Customers bolt their grippers to this piece, the last one on a 1 kg robot arm. Zero is the tool face; minus goes into the arm.

Tool side, after ISO 9409-1-25-4-M4: four M4 threads on a 25 mm circle, a 4 mm dowel hole on the same circle, a 16 H7 centring recess. Tools will centre in the recess.

Arm side: a bearing's inner ring, 20 bore and about 27 outside, ends at -11. A hub in it stands 1 mm proud of the ring and has to be pulled against it, so that the ring is clamped. Six M2 screws come through the hub on a 9 mm circle, with thread locker, which also seals holes that go right through. Round the flange sits a fixed nut with a 31.4 bore and an O-ring of 31 bore, 1.5 cord, centred at about -9. The fixed housing, 43 across, ends at -5.5.

Peak torque is 3.3 N m, the load's centre is up to 50 mm away, and the O-ring rubs whenever the tool turns. Splashes and polishing dust. 150 a year.

A rubbing seal, splashes and tools changed again and again call for a bare metal that doesn't rust, so the flange is turned from 303 stainless and its holes drilled afterwards.

The face is 31.5 across and widens by a cone to a 43 mm collar that matches the housing and runs 0.5 mm in front of it. Behind the collar a plain 31 mm body is the O-ring's track.

At the back a 23 mm step bears on the bearing's inner ring only. The recess for the hub is 1.2 mm deep where the hub stands 1 mm proud. The 0.2 mm left over lets the screws clamp the ring before the hub touches bottom.

The 16 mm recess is 4.2 deep, which leaves a 5.6 mm web for the six M2 threads. The hub stays clear of the recess's floor, so the torque passes by friction where the step bears on the ring, about 10.8 mm from the axis. With a friction of 0.15 the peak takes 3.3 / (6 x 0.0108 x 0.15) = 340 N of preload a screw, and 0.8 kN holds it more than twice over.

The M4 threads are 6 deep. Behind the collar they come within 1 mm of the seal track, so they shouldn't go deeper. A notch in the collar marks zero.

CAD program (FreeCAD, mm):

```python
"""Tool flange."""

import math

import FreeCAD as App
import Part
from FreeCAD import Vector

UP = Vector(0, 0, 1)
DOWN = Vector(0, 0, -1)


def polar(radius, angle):
    return radius * math.cos(math.radians(angle)), radius * math.sin(math.radians(angle))


def bolt_circle(d, count, start=0):
    return [polar(d / 2, start + 360 * k / count) for k in range(count)]


def at_z(z, points):
    return [Vector(x, y, z) for x, y in points]


FLANGE_FACE = 69
PITCH = {4: 0.7}
SLIP = 0.03
MARK_WIDTH = 1.6  # each axis has a pair of zero marks, one on each link


def tapped(spots, into, d, depth, through=False):
    holes = [Part.makeCylinder(d / 2, depth, spot, into) for spot in spots]
    if not through:
        holes += [Part.makeCylinder((d - PITCH[d]) / 2, depth + 2 * PITCH[d], spot, into) for spot in spots]
    return holes


def reamed(spots, into, d, depth):
    holes = [Part.makeCylinder(d / 2, depth, spot, into) for spot in spots]
    holes += [Part.makeCylinder(d / 2 - 0.1, depth + 0.6, spot, into) for spot in spots]
    return holes


def half_section(corners):
    """Half section of a turned piece from corners (diameter, z) or (diameter, z, chamfer), as points on the XZ plane."""
    points = []
    for k, (d, z, *edge) in enumerate(corners):
        here = Vector(d / 2, 0, z)
        neighbours = [Vector(c[0] / 2, 0, c[1]) for c in (corners[k - 1], corners[(k + 1) % len(corners)])]
        points += [here + (n - here).normalize() * edge[0] for n in neighbours] if edge else [here]
    return points


def turned(corners, holes):
    points = half_section(corners)
    section = Part.Face(Part.makePolygon(points + points[:1]))
    return section.revolve(Vector(0, 0, 0), UP, 360).cut(holes)


# strain wave reducer, cup component set 8, 50 to 1, 1.8 N m
GEAR_6_CUP = 15  # depth
GEAR_6_BOLT_CIRCLE = 9
GEAR_6_ROLLERS = (20, 36, 8)  # crossed roller bearing: bore, outside, width
GEAR_6_NUT_ROOM = 5.5  # the ring nut that clamps its outer ring
GEAR_6_COLLAR = (23, 2)  # of the output hub: diameter, thickness
GEAR_6_BEARING_LOW = -GEAR_6_CUP - GEAR_6_COLLAR[1] - GEAR_6_ROLLERS[2]
GEAR_6_END = GEAR_6_BEARING_LOW - GEAR_6_NUT_ROOM

HUB_PILOT = 1
NIP = 0.2
COLLAR_D = 43
COLLAR_LENGTH = 8
WRIST_BOSS_END = 55.5
SPLINE_6 = WRIST_BOSS_END + COLLAR_LENGTH + GEAR_6_END  # from J5 to the seat of the J6 circular spline
J6_TWIST = 15  # angle at which the six M2 holes start
TOOL_FACE, TOOL_PCD, TOOL_RECESS, TOOL_CONE, TOOL_RIM, TOOL_MARK = 31.5, 25, (16, 4.2), 3.7, 5, (3.5, 4.1)
TOOL_BACK, TOOL_BODY, TOOL_STEP = SPLINE_6 - GEAR_6_BEARING_LOW - FLANGE_FACE, 31, 0.6
TOOL_HUB_FLOOR = TOOL_BACK + HUB_PILOT + NIP
TOOL_SECTION = [(0, TOOL_HUB_FLOOR), (GEAR_6_ROLLERS[0] + SLIP, TOOL_HUB_FLOOR), (GEAR_6_ROLLERS[0] + SLIP, TOOL_BACK), (GEAR_6_COLLAR[0], TOOL_BACK), (GEAR_6_COLLAR[0], TOOL_BACK + TOOL_STEP),
                (TOOL_BODY, TOOL_BACK + TOOL_STEP, 0.6), (TOOL_BODY, -TOOL_RIM), (COLLAR_D, -TOOL_RIM, 0.2), (COLLAR_D, -TOOL_CONE), (TOOL_FACE, 0), (TOOL_RECESS[0], 0, 0.5),
                (TOOL_RECESS[0], -TOOL_RECESS[1]), (0, -TOOL_RECESS[1])]
TOOL_HOLES = (tapped(at_z(0, bolt_circle(TOOL_PCD, 4, 45)), DOWN, 4, 6)
              + reamed([Vector(0, TOOL_PCD / 2, 0)], DOWN, 4, 5)
              + tapped(at_z(TOOL_HUB_FLOOR, bolt_circle(GEAR_6_BOLT_CIRCLE, 6, J6_TWIST)), UP, 2, -TOOL_RECESS[1] - TOOL_HUB_FLOOR, through=True))

flange = turned(TOOL_SECTION, TOOL_HOLES)

# zero mark of J6
r = MARK_WIDTH / 2
z = -TOOL_MARK[1]
x1 = COLLAR_D / 2 - TOOL_MARK[0] + r
x2 = COLLAR_D / 2 + TOOL_MARK[0] - r
slot = Part.Wire([
    Part.LineSegment(Vector(x1, -r, z), Vector(x2, -r, z)).toShape(),
    Part.Arc(Vector(x2, -r, z), Vector(x2 + r, 0, z), Vector(x2, r, z)).toShape(),
    Part.LineSegment(Vector(x2, r, z), Vector(x1, r, z)).toShape(),
    Part.Arc(Vector(x1, r, z), Vector(x1 - r, 0, z), Vector(x1, -r, z)).toShape(),
])
mark = Part.Face(slot).extrude(UP * TOOL_RIM)
mark.rotate(Vector(0, 0, 0), UP, 45)

result = flange.cut(mark)
Part.show(result)
```
